Background: in a check valve, two identical plates hang on one 5 mm pin across the pipe, one turned over about the pipe's axis. Each covers one port. Design the plate; distances run from the pin's axis.

- The sealing bead's crest lies 9.5 mm upstream. It follows a D from 4 mm beside the midline to a 25 mm radius.
- The plate must sink 0.15 mm further under pressure without loading the pin.
- The opening in the seat is 19.4 mm wide; test pressure is 17.6 bar from behind.
- Bore 58.5 mm; the pin has 0.1 mm radial play in the body.
- Along the pin, both plates share the room from 10 to 26 mm on each side of the middle, with one 2 mm washer a side. A spring fills the centre.
- A 5 mm stop pin, 16 mm downstream, must halt the plate at 80 to 85°.
- Water to 110 °C; 8,000 a year.

One shape has to interleave with itself, so its two lugs are offset: one from 10 to 16 mm on one side of the middle, the other from 18.2 to 26 mm on the other. Turned over, they mesh with 2.2 mm gaps for the washers.

The plate is stainless 316, cast and then milled on face, outline and lugs. Both bores are drilled in one pass. At 5.4 mm they leave 0.2 mm of radial play, enough to sink 0.15 mm.

A thickness of 3 mm gives 0.75 × 1.76 × (19.4 / 3)² = 55 MPa. The radius is 27.5 mm. A square rim would clear the bore by only 0.15 mm as it swings, so the face is bevelled and the gap becomes about 0.7 mm.

Each lug runs on into a tail that ties it to the plate. The longer tail reaches 17.5 mm, and its flat meets the stop pin 15.9 mm from the hinge at 83°.

The model, in FreeCAD:

```python
"""Plate. The right plate, on the hinge axis; turned over about y it is the left one."""

import FreeCAD as App
import Part
from FreeCAD import Vector
from math import cos, radians, tan

STOP_Y, HINGE_Y = 14, 30
PIN_D = 5
WASHER_T = 2
LUG_PLAY = 0.2
OPENING = 83  # the play of lugs and pins adds a degree or so
PLATE_R, PLATE_BACK = 27.5, 6.5
PLATE_T, HEEL = 3, 0.5
BEVEL, BEVEL_ANGLE = 1, 30  # so that the rim swings clear of the bore, and the heel clear of the bead
PLATE_FACE = PLATE_BACK + PLATE_T
BEVEL_Y = PLATE_FACE - BEVEL / tan(radians(BEVEL_ANGLE))
LUG_R, LUG_EDGE_R = 6, 0.5
LUG_BORE = 5.4  # its play lets the plate lie flat on the free bead, and sink onto the seat under pressure
INNER_LUG = (-16, -10, 17.5)  # from z, to z, length of its tail, which runs on so that its flat meets the stop pin
OUTER_LUG = (WASHER_T + LUG_PLAY - INNER_LUG[0], 26, 14.5)
LUGS = (INNER_LUG, OUTER_LUG)
TAIL_R, TAIL_EDGE_R, TAIL_REACH = 1.5, 1, 27.3
TAIL_TOP = PIN_D / 2 - (HINGE_Y - STOP_Y) * cos(radians(OPENING))  # the long tail meets the stop pin at full opening


def lug_tail(low, high, tail):
    """The flat tail of a lug, up to the back of the plate."""
    reach = Part.makeCylinder(TAIL_REACH, PLATE_FACE, Vector(0, 0, 0), Vector(0, 1, 0))
    shape = Part.makeBox(
        LUG_R + tail, PLATE_BACK - TAIL_TOP, high - low, Vector(-LUG_R, TAIL_TOP, low)
    ).common(reach)
    corners = [
        e for e in shape.Edges
        if e.BoundBox.XMin > tail - 0.01 and e.BoundBox.ZLength < 0.01
    ]
    shape = shape.makeFillet(TAIL_R, corners)
    rim = [e for e in shape.Edges if e.BoundBox.YMax < TAIL_TOP + 0.01]
    return shape.makeFillet(TAIL_EDGE_R, rim)


# half disc with two flat tails, bevelled all round its face
plate = Part.makeCylinder(PLATE_R, BEVEL_Y - PLATE_BACK, Vector(0, 0, PLATE_BACK)).fuse(
    Part.makeCone(PLATE_R, PLATE_R - BEVEL, PLATE_FACE - BEVEL_Y, Vector(0, 0, BEVEL_Y))
)
plate.rotate(Vector(0, 0, 0), Vector(0, 1, 1), 180)  # z to y, with the seam in the half that goes
plate = plate.multiFuse([lug_tail(*lug) for lug in LUGS])
other_half = Part.Face(Part.makePolygon([
    Vector(-2 * PLATE_R, 0, -2 * PLATE_R),
    Vector(HEEL, 0, -2 * PLATE_R),
    Vector(HEEL, BEVEL_Y, -2 * PLATE_R),
    Vector(HEEL + BEVEL, PLATE_FACE, -2 * PLATE_R),
    Vector(-2 * PLATE_R, PLATE_FACE, -2 * PLATE_R),
    Vector(-2 * PLATE_R, 0, -2 * PLATE_R),
])).extrude(Vector(0, 0, 4 * PLATE_R))
plate = plate.cut(other_half)

# lugs
for low, high, _ in LUGS:
    lug = Part.makeCylinder(LUG_R, high - low, Vector(0, 0, low))
    lug = lug.makeFillet(LUG_EDGE_R, [e for e in lug.Edges if isinstance(e.Curve, Part.Circle)])
    lug.rotate(Vector(0, 0, 0), Vector(0, 0, 1), 45)  # the seam goes inside the tail
    plate = plate.fuse(lug)
plate = plate.cut(Part.makeCylinder(LUG_BORE / 2, 2 * PLATE_R, Vector(0, 0, -PLATE_R)))

result = plate.removeSplitter()
Part.show(result)
```
